This sliding member carries a router's tool disc 400 mm inward to the spindle and back. Its datum is the disc's axis at the member's top face; x points away from the machine. It hangs from four fixed guide blocks, at y = ±42 mm and, when drawn back, x = 115 and 225 mm; they run on two size 20 rails, 600 mm long, with M5 screws every 60 mm. The disc's drive comes up from below: a body 84 mm across, and a flange with four M6 screws at ±44 mm. An air cylinder pushes with 750 N on a bracket with two M6 threads at x = 119, y = 113 and 151 mm. An end stop, 25.4 mm long and 130 mm wide, has two M6 threads at y = ±42 mm and must follow the rails directly. Disc, drive and eight tools weigh 48 kg. Yearly need: 30.

Pushed out, the disc hangs 515 mm from the nearest block. That is 470 N × 0.515 m = 242 N m, and the overhanging plate and rails add 34 N m by their own weight, so the plate's thickness matters most. In 15.88 mm S235, 150 mm wide, the stress is about 47 MPa beside the rail screws.

Sag is the weaker point. The plate alone would drop 2.2 mm. The steel rails screwed on top make it about four times stiffer, which brings the sag near 0.6 mm if the joint does not slip. This is to be tested with a full disc.

The outline is laser cut, then drilled and tapped in a jig. It runs from x = −65 to 700 mm. The rails cover 75 to 675 mm, which keeps them in all four blocks over the stroke, and the end stop fills the rest. An ear reaches out to y = 165 mm for the cylinder's bracket. A 92 mm hole lets the drive through.

The part in build123d (millimetres):

```python
"""Magazine slide. Origin on top, over the disc's axis."""

from collections import namedtuple
from build123d import *

T16 = 15.88
T25 = 25.4
T32 = 31.75
CLEARANCE = {3: 3.4, 4: 4.5, 5: 5.5, 6: 6.6, 8: 9, 10: 11, 12: 13.5, 16: 17.5}
COUNTERBORE = {3: 6.5, 4: 8.5, 5: 9.5, 6: 11, 8: 15, 10: 18, 12: 20.5, 16: 26}
Guide = namedtuple("Guide", "w h pitch screw sink height block_w body_w flange steel length bolt_w bolt_l bolt")
MINI_GUIDE = Guide(20, 17.5, 60, 5, 8.5, 30, 63, 42, 10, 50, 77, 53, 40, 5)  # size 20
TOOL_Y = -400
DISC_X = 2130
SLIDE_RAIL_Y = 42
SLIDE_RAIL_L = 600
SLIDE_X, SLIDE_W, SLIDE_EAR = (2065, 2830), 150, (2205, 2270, -235)
SLIDE_END, SLIDE_END_SCREWS = (T25, SLIDE_W - 20, T32), (-42, 42)
PUSHER_Y = -268
PUSHER_X = 2292
PUSHER_NOSE = 30
ROD_BLOCK, ROD_BLOCK_SCREWS = (25.4, 57.15, 34.925), (-19, 19)
INDEXER_WAY = 92
INDEXER_SCREW = 44
UP = (0, 0, 1)
BOTH = (-1, 1)
CUT = Mode.SUBTRACT
HANG = (Align.CENTER, Align.CENTER, Align.MAX)


def span(size, middle=0):
    return middle - size / 2, middle + size / 2


def row(length, pitch):
    """Even steps about the middle of a length."""
    count = round(length / pitch)
    return [(k - (count - 1) / 2) * pitch for k in range(count)]


def corners(w, h):
    return sorted({(x, y) for x in span(w) for y in span(h)})


def at_z(z, points):
    return [(x, y, z) for x, y in points]


def facing(way, points):
    """A place at each point, its z along the way."""
    return [Location(Plane(point, z_dir=way)) for point in points]


def drill(way, points, d, depth):
    """Holes into a face that looks along the way."""
    with Locations(*facing(way, points)):
        Cylinder(d / 2, depth, align=HANG, mode=CUT)


def clear(way, points, m, depth, sink=0):
    """Clearance holes for screws, counterbored if the head sinks."""
    drill(way, points, CLEARANCE[m], depth)
    if sink:
        drill(way, points, COUNTERBORE[m], sink)


def outline(plane, points, radius=0):
    with BuildSketch(plane) as sketch:
        Polygon(*(points if sum(a[0] * b[1] - a[1] * b[0] for a, b in zip(points, [*points[1:], points[0]])) > 0 else points[::-1]), align=None)
        if radius:
            fillet(sketch.vertices(), radius)
    return sketch.sketch


SLIDE_END_X = SLIDE_X[1] - SLIDE_END[0] / 2
SLIDE_RAIL_X = SLIDE_X[1] - SLIDE_END[0] - SLIDE_RAIL_L / 2
ROD_BLOCK_X = PUSHER_X - PUSHER_NOSE - ROD_BLOCK[0] / 2

(left, right), half = (x - DISC_X for x in SLIDE_X), SLIDE_W / 2
ear_left, ear_right, ear = SLIDE_EAR[0] - DISC_X, SLIDE_EAR[1] - DISC_X, SLIDE_EAR[2] - TOOL_Y
with BuildPart() as slide:
    extrude(outline(Plane.XY, [(left, -half), (right, -half), (right, half), (ear_right, half), (ear_right, ear), (ear_left, ear), (ear_left, half), (left, half)], 8), -T16)
    drill(UP, [(0, 0, 0)], INDEXER_WAY, T16)
    drill(UP, at_z(0, corners(2 * INDEXER_SCREW, 2 * INDEXER_SCREW)), 6, T16)
    drill(UP, [(SLIDE_RAIL_X - DISC_X + x, s * SLIDE_RAIL_Y, 0) for s in BOTH for x in row(SLIDE_RAIL_L, MINI_GUIDE.pitch)], MINI_GUIDE.screw, T16)
    clear(UP, [(ROD_BLOCK_X - DISC_X, PUSHER_Y - TOOL_Y + y, 0) for y in ROD_BLOCK_SCREWS], 6, T16)
    clear(UP, [(SLIDE_END_X - DISC_X, y, 0) for y in SLIDE_END_SCREWS], 6, T16)

result = slide.part
```
